In a drone's camera gimbal, flat links are carried by the turning faces of the motors, and must slide for balance before they are clamped. This part joins link to motor; the same one serves all joints. Datum: the motor's axis, x along the link, mm.
- Motor: 62 diameter, turning face flat to 17 radius. Four M3 threads on a 25 circle at 45°, 4.8 deep. Hollow shaft, 13 bore, with cables through it.
- Link: 25 wide, lies across the axis, slides along x and must not twist. It passes over the M3 screws. Its slots admit M5 screws at x 22 and x -16.
- The screw at 22 goes up to 6 past the link's face, the one at -16 goes 5. Neither may touch the motor, whose face steps back by 1 outside the 17 radius.
- Load: 0.4 N m of torque, and 6 N m of bending when the camera is knocked.
- Every gram turns with the camera.
- 600 a year.

One part for every joint makes 600 a year, still a milling quantity. Channel, holes and threads come from one side in a single set-up, then it is turned over and faced. It is 6061, anodised.

The body is 6.5 mm thick: a 56 mm disc cut down to 31 mm wide. A channel 25.4 mm wide and 1 mm deep guides the link with 0.2 mm each side, so it can slide but not twist, and motor torque doesn't rest on friction alone.

Below the channel 5.5 mm remains. That holds the 5 mm screw clear of the motor's flat face. The 6 mm one stands out by 0.5 mm, over the 1 mm step, and clears it too. The two screws are 38 mm apart, so 6 N m along the link is about 160 N on each. A sideways knock is worse: the link rocks on its edge, 12.5 mm from the screws, so 6 N m is 480 N, or about 240 N on each. 5 mm of M5 thread in 6061 bears that many times over.

The M3 screws are countersunk, because the link slides over their heads. The centre bore of 14 mm clears the hollow shaft's 13. Five 8 mm holes take out weight under the link.

The part in FreeCAD (millimetres):

```python
"""Hub. Sits on a motor's bell at z = 0; a link slides along X in its channel."""

import math
import FreeCAD as App
import Part
from FreeCAD import Vector

CLEAR = {2: 2.4, 2.5: 2.9, 3: 3.4, 4: 4.5, 5: 5.5}
SINK_D = 6.8  # countersink for ISO 10642 M3
MOTOR_PCD = 25  # four M3 in the motor's turning face
HUB_D, HUB_W, HUB_T, HUB_BORE, HUB_CHANNEL, HUB_CHANNEL_W, HUB_SCREWS = 56, 31, 6.5, 14, 1, 25.4, (22, -16)
HUB_WINDOWS, HUB_WINDOW_D = [(20, -8), (20, 8), (13, 0), (-20.5, -8), (-20.5, 8)], 8  # for lightness, under the link


def circle_of(diameter, count=4, start=45):
    """Points evenly spaced on a circle."""
    return [(diameter / 2 * math.cos(a), diameter / 2 * math.sin(a)) for a in (math.radians(start + 360 * k / count) for k in range(count))]


HUB_FLOOR = HUB_T - HUB_CHANNEL


def hub_outline():
    r, y = HUB_D / 2, HUB_W / 2
    x = math.sqrt(r**2 - y**2)
    a, b, c, d = Vector(x, -y, 0), Vector(x, y, 0), Vector(-x, y, 0), Vector(-x, -y, 0)
    return Part.Face(Part.Wire([
        Part.Arc(a, Vector(r, 0, 0), b).toShape(),
        Part.LineSegment(b, c).toShape(),
        Part.Arc(c, Vector(-r, 0, 0), d).toShape(),
        Part.LineSegment(d, a).toShape(),
    ]))


def hole(x, y, radius):
    return Part.makeCylinder(radius, HUB_T + 2, Vector(x, y, -1))


hub = hub_outline().extrude(Vector(0, 0, HUB_T))
hub = hub.cut(Part.makeBox(HUB_D + 2, HUB_CHANNEL_W, HUB_CHANNEL + 1, Vector(-HUB_D / 2 - 1, -HUB_CHANNEL_W / 2, HUB_FLOOR)))

holes = [hole(0, 0, HUB_BORE / 2)]
for x, y in circle_of(MOTOR_PCD):
    holes.append(hole(x, y, CLEAR[3] / 2))
    # 90 degree countersink: as deep as its radius
    holes.append(Part.makeCone(0, SINK_D / 2, SINK_D / 2, Vector(x, y, HUB_FLOOR - SINK_D / 2)))
holes += [hole(x, 0, 2.5) for x in HUB_SCREWS]
holes += [hole(x, y, HUB_WINDOW_D / 2) for x, y in HUB_WINDOWS]

result = hub.cut(holes).removeSplitter()
Part.show(result)
```
